Design the cover of a chiller's control module: 1,000 a year, 400 g at most, no press tooling. It screens the boards from inverter noise and lets 7 W escape into dry 50 °C air.

Datum: centre of the plane of the post tops, 56.2 mm above the panel; x right, y far.

- M3 posts for fixing: x = −47.5 and 42.5, y = ±82.5. Plain props: (−27, 0), (−27, 58), (−20, −59.5), (22, −59.5).
- Front connectors, 9.6 wide, tops at z = −2.2. Row at x = −38.4, y −83.8 to 74, latches left. One at y = −79.7, x −25.3 to 26.8; three at y = 78.2, x −24.8 to 32.7; latches far. Leave 8 mm beside each body at its latch, which is mid-length.
- Setting switch: (32.8, −81.8), reached from above.
- Left-side connectors: y −67 to 43, plugs up to z = −20.2, reaching x = −60.6 unplugged.
- Base tray: 112.5 x 189.5, 7 high.

The cover has to screen, so it is metal. Galvanised steel, laser-cut and folded, needs no press tool or paint. At 1.0 mm it weighs about 335 g; 1.5 mm would exceed 400 g.

It measures 116 x 193 mm outside, 0.75 mm clear of the tray all round, and is 56 mm deep, which leaves 1.2 mm above the panel.

Three windows serve the connectors and let heat out. The long one is 20.8 mm wide and sits off centre: 9.0 mm free on the latch side, 2.2 mm on the other. Near one fixing post it narrows, leaving 1.0 mm of steel beside the 3.6 mm screw hole. The end windows are 65 x 28 mm; the near one also uncovers the switch. Only 3.3 mm of steel separates them from the long window. The windows end at y = ±91, 3.5 mm from the end bends and about 4.6 mm from the bend lines. A 6 mm V die, usual for this sheet, carries it only from 3 mm out; windows that ended at y = ±93 would be about 2.6 mm from the bend lines, and the end walls would bulge there. Ending at ±91 still leaves 8.0 mm at the far latches.

The left wall is open from 20 mm below the top, 1.2 mm above the plugs, to its lower edge. A closed opening could not pass over connectors that stick out.

The part in build123d (millimetres):

```python
"""Cover. Here z = 0 is its outer top face, 1.0 mm above the datum on the post tops."""

from build123d import *

ON = (Align.CENTER, Align.CENTER, Align.MIN)


def grid(at, pitch_x, pitch_y, count_x, count_y):
    """The places of a rectangular pattern about a centre."""
    return [(at[0] + (i - (count_x - 1) / 2) * pitch_x, at[1] + (j - (count_y - 1) / 2) * pitch_y)
            for j in range(count_y) for i in range(count_x)]


SHEET, BEND_R = 1.0, 1.0
RELIEF, CORNER_GAP = 0.1, 0.2  # square corner reliefs reach past the bends
COVER_W, COVER_L = 116, 193
COVER_H = 56
WINDOW_R, WINDOW_END = 3, 91  # the windows stay clear of the V die at the end bends
END_WINDOW_X, END_WINDOW_W, END_WINDOW_L = 4.4, 65, 28
END_WINDOWS = grid((END_WINDOW_X, 0), 0, 2 * WINDOW_END - END_WINDOW_L, 1, 2)
LONG_LEFT, LONG_RIGHT, LONG_FAR = -52.2, -31.4, 76.5
NECK_LEFT, NECK_Y, NECK_CHAMFER = -44.7, -78.3, 1.5  # the long window narrows beside a screw
PORT_NEAR, PORT_FAR, PORT_LIP = -82, 72, 20  # opening in the left wall
SCREW_HOLE = 3.6
BOARD_X = -2.5
CORNERS = grid((BOARD_X, 0), 90, 165, 2, 2)


def pan(width, length, height):
    """A sheet with four walls folded up, and relieved, open corners."""
    bend = BEND_R + SHEET
    with BuildPart() as part:
        Box(width, length, height, align=ON)
        fillet(part.edges().group_by(Axis.Z)[0], bend)
        offset(amount=-SHEET, openings=part.faces().sort_by(Axis.Z)[-1])
        with GridLocations(width, length, 2, 2):
            Box(2 * (SHEET + CORNER_GAP), 2 * (SHEET + CORNER_GAP), height, align=ON, mode=Mode.SUBTRACT)
            Box(2 * (bend + RELIEF), 2 * (bend + RELIEF), bend + RELIEF, align=ON, mode=Mode.SUBTRACT)
    return part.part


with BuildPart() as part:
    add(pan(COVER_W, COVER_L, COVER_H), rotation=(180, 0, 0))
    with BuildSketch() as windows:
        Polygon((NECK_LEFT, -WINDOW_END), (LONG_RIGHT, -WINDOW_END), (LONG_RIGHT, LONG_FAR),
                (LONG_LEFT, LONG_FAR), (LONG_LEFT, NECK_Y), (NECK_LEFT, NECK_Y), align=None)
        fillet(windows.vertices().sort_by_distance((NECK_LEFT, NECK_Y))[1:], WINDOW_R)
        chamfer(windows.vertices().sort_by_distance((NECK_LEFT, NECK_Y))[0], NECK_CHAMFER)
        with Locations(END_WINDOWS):
            RectangleRounded(END_WINDOW_W, END_WINDOW_L, WINDOW_R)
        with Locations(CORNERS):
            Circle(SCREW_HOLE / 2)
    extrude(amount=-SHEET, mode=Mode.SUBTRACT)
    with BuildSketch(Plane.YZ.offset(-COVER_W / 2)):  # open below, so the cover drops over the side ports
        with Locations((PORT_NEAR, -PORT_LIP)):
            RectangleRounded(PORT_FAR - PORT_NEAR, COVER_H, WINDOW_R, align=(Align.MIN, Align.MAX))
    extrude(amount=SHEET, mode=Mode.SUBTRACT)

result = part.part
```
